Close the open end of a protective cap, so that dust stays off a cleaning tip. The user pulls this lid off with finger and thumb whenever a loose plug is to be cleaned, then puts it back.

The cap's mouth is a 12.7 mm circle with two flats 7.8 mm apart, 2.5 mm deep with a flat bottom ledge. Outside, the cap has the same kind of outline, 14.4 mm with flats 9.4 mm apart, and its wall is about 0.8 mm thick at the flats. The cap is polypropylene.

The cap itself comes off its tool at about 8 N, so the lid must let go well before that, yet not fall off in a tool bag. Keep within 17 mm across. Make 200,000 a year.

The lid should let go at about 4 N, half of what holds the cap. A plain plug can't be trusted for that, since a few hundredths of shrinkage would make it loose or tight. So the plug only just fills the mouth, at 12.71 x 7.81, and the grip comes from four small ribs, two on each flat. They stand 0.1 proud and spring the middle of the cap's thin flats outward. The 4 N is an estimate to be tested.

The plug is 2.35 long, so the flange seats before the plug touches the ledge. Its end is chamfered to find the mouth.

The flange is 14.7 x 9.7 and 3.5 thick. It overhangs the cap by 0.15 all round, and its depth gives the fingers something to pull. The inside is hollowed to leave walls of about 1 in the plug and 2 in the flange, and a face of 1.2, so the polypropylene moulding has no solid lump that would sink.

The model, in CadQuery:

```python
"""Cap lid."""

import math

import cadquery as cq

wall = 1.2
edge_r = 0.8
draft = 1
play = 0.15
crush, crush_d = 0.2, 0.8  # the ribs measure 0.2 more across than the mouth, and are 0.8 thick
sleeve_d = 12.7
sleeve_t = 7.8
sleeve_l = 2.5
crush_pitch = 2.4
cap_r = 1.5
lid_size = (14.7, 9.7)
lid_l = 3.5


def oval(d, w, r=0):
    """The MPO section: a circle with two flats."""
    s = cq.Sketch().circle(d / 2).rect(w, 2 * d, mode="i")
    if r:
        s = s.vertices().fillet(r).reset()
    return s


plug_l = sleeve_l - play
lid = (
    cq.Workplane("XY")
    .placeSketch(oval(*lid_size, cap_r))
    .extrude(-lid_l)
    .faces("<Z")
    .edges()
    .fillet(edge_r)
)

# a hollow plug for the cap's mouth
plug = (
    cq.Workplane("XY")
    .placeSketch(oval(sleeve_d + 0.01, sleeve_t + 0.01, cap_r / 2))
    .extrude(plug_l)
    .faces(">Z")
    .edges()
    .chamfer(crush)
)

# they spring the middle of the cap's flats, and let go at 4 N, half of what holds the cap
ribs = (
    cq.Workplane("XY")
    .rarray(sleeve_t + crush - crush_d, crush_pitch, 2, 2)
    .circle(crush_d / 2)
    .extrude(plug_l)
    .faces(">Z")
    .edges()
    .chamfer(crush)
)

hollow_l = plug_l + lid_l - wall
inset = 2 + 2 * hollow_l * math.tan(math.radians(draft))  # across the hollow's floor
hollow = (
    cq.Workplane("XY")
    .placeSketch(
        oval(sleeve_d - inset, sleeve_t - inset).moved(cq.Location((0, 0, wall - lid_l))),
        oval(sleeve_d - 2, sleeve_t - 2).moved(cq.Location((0, 0, plug_l))),
    )
    .loft(ruled=True)
)

result = lid.union(plug).union(ribs).cut(hollow)
```
